A robot forearm turns without end on this shaft, which joins it to the upper arm. Datum: the outer face of the forearm's end wall, z outward along the axis.

- Bearings in the forearm: 15 x 24 x 5 at z = -5 to 0, and 12 x 18 x 4 at z = -25 to -21. The shaft goes in from outside and must hold against push and pull.
- A servo drives it through a hexagon coupler, 8 across flats, at z = -27.5 to -19.5. The servo may carry torque only: 1.5 N m.
- On the upper arm sits a flange with a 16 mm bore, from z = 1.5 to 12. Two M4 cone-point screws enter it radially at z = 5.25, 90° apart.
- The arm's weight bends the shaft with 2.8 N m at the outer bearing.
- It must come off the upper arm with a hex key.

20 a year, indoors.

Two bearings 20.5 mm apart turn the 2.8 N m into 137 N on each. The shaft needs close journals more than strength, so it is turned from 6061-T6 bar, with 0.01 mm of play in both bearings.

Diameters fall inward so that it can enter from outside: a 17.5 mm shoulder against the outer bearing, a 13.8 mm neck, then the 12 mm journal. A snap ring behind the inner bearing takes the pull, the shoulder the push.

The coupler slides in a broached hexagon, 9 mm deep with 0.08 of play, so no thrust reaches the servo. The snap ring's groove leaves 1.1 mm of wall over the hexagon's corners; 1.5 N m gives about 9 MPa of shear there. An 8.2 mm bore runs on through the shaft. At the outer bearing the bending stress is also about 9 MPa.

Outside, a 20 mm collar stops against the flange and a 15.98 mm plug fills its bore. Two conical dimples take the cone screws, which hold pull and torque and release with a key.

CAD program (build123d, mm):

```python
"""Elbow spindle."""

import math
from functools import cache
from build123d import *

ELBOW_BEARING, ROLL_BEARING = (15, 24, 5), (12, 18, 4)  # 6802 and 6701
ROLL_SHOULDER_D = 13.8
ELBOW_SHOULDER_D = 17.5
FLANGE_Z = (1.5, 9)
FLANGE_EDGE = 0.5
SOCKET_BORE, SOCKET_PLAY, COLLAR_D, COLLAR_FOOT, SPINDLE_END = 16, 0.02, 20, 0.5, 11.5  # the spindle plugs into the flange as far as its collar
SET_SCREW_TURNS = (90, 180)
DIMPLE = (2, 4.4)
SPINDLE_BORE, STUB_EDGE, STUB_CORNER, STUB_MOUTH, JOURNAL_PLAY = 8.2, 0.3, 0.2, 9.6, 0.01
ROLL_JOURNAL = -21
STUB_END = -27.5
SNAP_RING, SNAP_GROOVE = (14.1, 11.5, 1), 1.1  # SW 12: outside, groove and thickness
COUPLER_FLATS = 8
COUPLER_PLAY = 0.08
HEXAGON_DEPTH = 9
ADD = Mode.ADD
CUT = Mode.SUBTRACT


def polar(radius, angle, centre=(0, 0)):
    return (centre[0] + radius * math.cos(math.radians(angle)), centre[1] + radius * math.sin(math.radians(angle)))


def spot(at, *point):
    return (at * Pos(*point)).position


def heading(at, *way):
    return spot(at, *way) - at.position


def outline(points, plane=Plane.XY):
    """A polygon of (u, v) or (u, v, corner radius)."""
    with BuildSketch(plane) as sketch:
        turn = sum(a[0] * b[1] - b[0] * a[1] for a, b in zip(points, [*points[1:], points[0]]))
        Polygon(*[p[:2] for p in (points if turn > 0 else points[::-1])], align=None)
        for u, v, radius in (p for p in points if len(p) == 3):
            fillet(sketch.vertices().sort_by_distance((u, v, 0))[0], radius)
    return sketch.sketch


def plan(points, z, mode=ADD, at=Location()):
    """Extrudes an (x, y) outline between two heights."""
    extrude(outline(points, Plane(at * Pos(0, 0, min(z)))), amount=abs(z[1] - z[0]), mode=mode)


def turned(points, at=Location(), mode=ADD):
    """Revolves a (radius, height) outline about the z of at."""
    revolve(outline(points, Plane(at * Plane.XZ.location)), Axis(at.position, heading(at, 0, 0, 1)), mode=mode)


def coupler_body(flats, z, mode=ADD):
    plan([polar(flats / math.sqrt(3), 60 * k) for k in range(6)], z, mode)


def stub_outline():
    """Radius and height from the spindle's inner end to its collar, with the radius of each inside corner."""
    inner, outer = ((sizes[0] - JOURNAL_PLAY) / 2 for sizes in (ROLL_BEARING, ELBOW_BEARING))
    neck, lead_in = ROLL_SHOULDER_D / 2, -ELBOW_BEARING[2] - FLANGE_EDGE
    return [(inner - STUB_EDGE, STUB_END), (inner, STUB_END + STUB_EDGE), (inner, ROLL_JOURNAL, STUB_CORNER), (neck, ROLL_JOURNAL), (neck, lead_in - 2), (outer, lead_in),
            (outer, 0, STUB_CORNER), (ELBOW_SHOULDER_D / 2, 0), (ELBOW_SHOULDER_D / 2, COLLAR_FOOT, STUB_CORNER), (COLLAR_D / 2, COLLAR_FOOT)]


def plug_outline():
    """The same from the spindle's outer end."""
    r = (SOCKET_BORE - SOCKET_PLAY) / 2
    return [(r - FLANGE_EDGE, SPINDLE_END), (r, SPINDLE_END - FLANGE_EDGE), (r, FLANGE_Z[0], STUB_CORNER), (COLLAR_D / 2, FLANGE_Z[0])]


SNAP_FACE = ROLL_JOURNAL - ROLL_BEARING[2]
SET_SCREW_AXES = [Pos(0, 0, sum(FLANGE_Z) / 2) * Rot(0, 0, turn) * Rot(0, 90, 0) for turn in SET_SCREW_TURNS]  # z runs outward from the spindle's axis
DIMPLE_APEX = (SOCKET_BORE - SOCKET_PLAY - DIMPLE[1]) / 2


@cache
def make_elbow_spindle():
    """Carries the arm in two bearings, between its shoulder and a snap ring. The coupler slides in its hexagon, so the servo takes torque only"""
    bore = SPINDLE_BORE / 2
    with BuildPart() as part:
        turned([*stub_outline(), *plug_outline()[::-1], (bore, SPINDLE_END), (bore, STUB_END + STUB_MOUTH / 2 - bore), (STUB_MOUTH / 2, STUB_END)])
        turned([(SNAP_RING[1] / 2, SNAP_FACE), (COLLAR_D, SNAP_FACE), (COLLAR_D, SNAP_FACE - SNAP_GROOVE), (SNAP_RING[1] / 2, SNAP_FACE - SNAP_GROOVE)], mode=CUT)
        coupler_body(COUPLER_FLATS + COUPLER_PLAY, (STUB_END, STUB_END + HEXAGON_DEPTH), CUT)
        hole, mouth = (d / 2 for d in DIMPLE)
        for at in SET_SCREW_AXES:
            turned([(0, 0), (hole, 0), (hole, DIMPLE_APEX + hole), (mouth, DIMPLE_APEX + mouth), (0, DIMPLE_APEX + mouth)], at, CUT)
    return part.part


result = make_elbow_spindle()
```
